Helium with oil mist enters a separator from above and must pass outward through a sleeve of glass fibre. The part wanted leads the gas into the sleeve and carries it. Heights are from the sleeve's lower end.

- Inlet: a round boss, 22 mm outside with a 10 mm passage, ends at 215 mm. The part hangs on it.
- Sleeve: 25.4 mm bore, from 0 to 190 mm.
- A plate closes the bottom at 0. A ring with a 25.6 mm hole covers the sleeve's top.
- Gas must spread over the sleeve's length and not slip round its ends.
- Sleeve, screen and end plates weigh about 0.5 kg; bumps reach 1 g sideways.
- Oil and helium wet everything, at 2.3 MPa inside and out.
- 1,200 a year.

A stock tube does both jobs. At 25.4 × 1.6 mm it fits the sleeve, and its 22.2 mm bore slides over the boss with 0.1 mm a side. It is 222 mm long, so it laps the boss by 7 mm for the weld.

The gas leaves through 36 holes of 8 mm, in nine rows of four, 20 mm apart. Together they have 36 × 50.3 = 1,810 mm², against 387 mm² in the tube's bore. The holes therefore hold the gas back little, and the fibre spreads it.

The first and last rows lie 15 mm from the sleeve's ends. That leaves 11 mm of closed tube at each end, so gas can't take a short way round the fibre. About 12 mm of steel remains between holes in both directions, plenty for the 5 N of a 1 g bump.

The tube is S235, sawn to length and cross-drilled in a jig. Oil protects it, so it stays bare.

The model, in CadQuery:

```python
"""Separator core. Hangs on the inlet boss; gas leaves through its holes into the fibre."""

import cadquery as cq

PORT_H = 351
BOSS_LONG = 28
ELEMENT_CORE, ELEMENT_WALL = 25.4, 1.6
ELEMENT_LOW, ELEMENT_LAP = 108, 7
CORE_HOLE_D, CORE_HOLE_ROWS, CORE_HOLE_PITCH = 8, 9, 20  # holes: d, rows, pitch

CORE_HOLE_H = [(row + 0.75) * CORE_HOLE_PITCH for row in range(CORE_HOLE_ROWS)]

long = PORT_H - BOSS_LONG + ELEMENT_LAP - ELEMENT_LOW
part = (
    cq.Workplane("XY")
    .circle(ELEMENT_CORE / 2)
    .circle(ELEMENT_CORE / 2 - ELEMENT_WALL)
    .extrude(long)
)
for plane in ("YZ", "XZ"):
    drills = (
        cq.Workplane(plane)
        .pushPoints([(0, h) for h in CORE_HOLE_H])
        .circle(CORE_HOLE_D / 2)
        .extrude(ELEMENT_CORE, both=True)
    )
    part = part.cut(drills)

result = part
```
